Under each pole of a breaker a crank of two parallel steel plates swings 26° and lifts the contact stem. Design its hub. The plates are 6 mm thick and stand 32 mm apart, evenly about the pole's middle plane; their centre holes can be cut to suit. The crank turns on a fixed 12 mm pin between two bracket walls that are 110 mm apart inside, and it must stay central between them. With the contacts closed the pin carries 4 kN, and briefly about twice that on opening, for 10,000 operations without attention. The yearly need is 1,200, three for each breaker.

The hub has three jobs: spacing the plates, bearing on the pin and keeping the crank in the middle. One turned piece does all of them. Its centre is 24 mm across and 32 mm long, and the plates seat against its shoulders. On either side it drops to 19.8 mm, for 20 mm holes in the plates, and runs on almost to the walls. At 108.6 mm overall it has 0.7 mm of play at each end, so no loose spacers are needed.

The full-length 12 mm bore also spreads the load: 4 kN over 12 × 108.6 mm is 3 MPa on average, low enough for steel on steel with grease. I choose S355 because it welds to the plates without preheating. The bore is reamed after welding, which pulls it out of round.

The part in build123d (millimetres):

```python
"""Bell crank hub."""

import math
from build123d import *

LOOSE = 0.2
BRACKET_ROOM = 110
BELL_GAP = 32
Z = Vector(0, 0, 1)
ORIGIN = Vector(0, 0)
STANDING = (Align.CENTER, Align.CENTER, Align.MIN)
CUT = Mode.SUBTRACT


def outline(*corners):
    """A polygon. A corner is a point, (u, v), or, if it is rounded, (point, radius) or (u, v, radius)."""
    corners = [(c, 0) if isinstance(c, Vector) else c if isinstance(c[0], Vector) else (Vector(*c[:2]), sum(c[2:])) for c in corners]
    turns = []
    for k, (point, radius) in enumerate(corners):
        back, ahead = ((corners[n % len(corners)][0] - point).normalized() for n in (k - 1, k + 1))
        half = math.radians(back.get_angle(ahead)) / 2
        leg, crown = radius / math.tan(half), radius / math.sin(half) - radius
        turns.append([point + back * leg, point + (back + ahead).normalized() * crown, point + ahead * leg] if radius else [point])
    return closed(turns)


def closed(turns):
    """The face inside a chain of corners and three-point arcs that straight lines join."""
    arcs = [Edge.make_three_point_arc(*turn) for turn in turns if len(turn) == 3]
    lines = [Edge.make_line(a[-1], b[0]) for a, b in zip(turns, turns[1:] + turns[:1]) if (a[-1] - b[0]).length > 1e-6]
    with BuildSketch() as sketch:
        make_face(arcs + lines)
    return sketch.sketch


def turn(*profile, mode=Mode.ADD):
    """Revolves corners (radius, z) about z."""
    revolve(Plane.XZ * outline(*profile), Axis.Z, mode=mode)


def shaft(start, *steps, lead=0.5):
    """A stepped shaft along z; a step is (diameter, where it ends). lead is the chamfer of both ends, or one for each."""
    corners = []
    for (d, end), begin in zip(steps, [start] + [s[1] for s in steps]):
        corners += [(d / 2, begin), (d / 2, end)]
    (r0, z0), (r1, z1), (first, last) = corners[0], corners[-1], lead if isinstance(lead, tuple) else (lead, lead)
    turn((0, z0), (r0 - first, z0), (r0, z0 + first), *corners[1:-1], (r1, z1 - last), (r1 - last, z1), (0, z1))


def aim(point, way):
    return Location(Plane(Vector(point), z_dir=way))


def drill(d, *points, along=Z, depth=None):
    """Holes through all, or from the points to a depth."""
    with Locations(*[aim(point, along) for point in points]):
        Cylinder(d / 2, depth or 4000, align=STANDING if depth else Align.CENTER, mode=CUT)


end = BRACKET_ROOM / 2 - 0.7
with BuildPart() as part:
    shaft(-end, (20 - LOOSE, -BELL_GAP / 2), (24, BELL_GAP / 2), (20 - LOOSE, end))
    drill(12, ORIGIN)

result = part.part
```
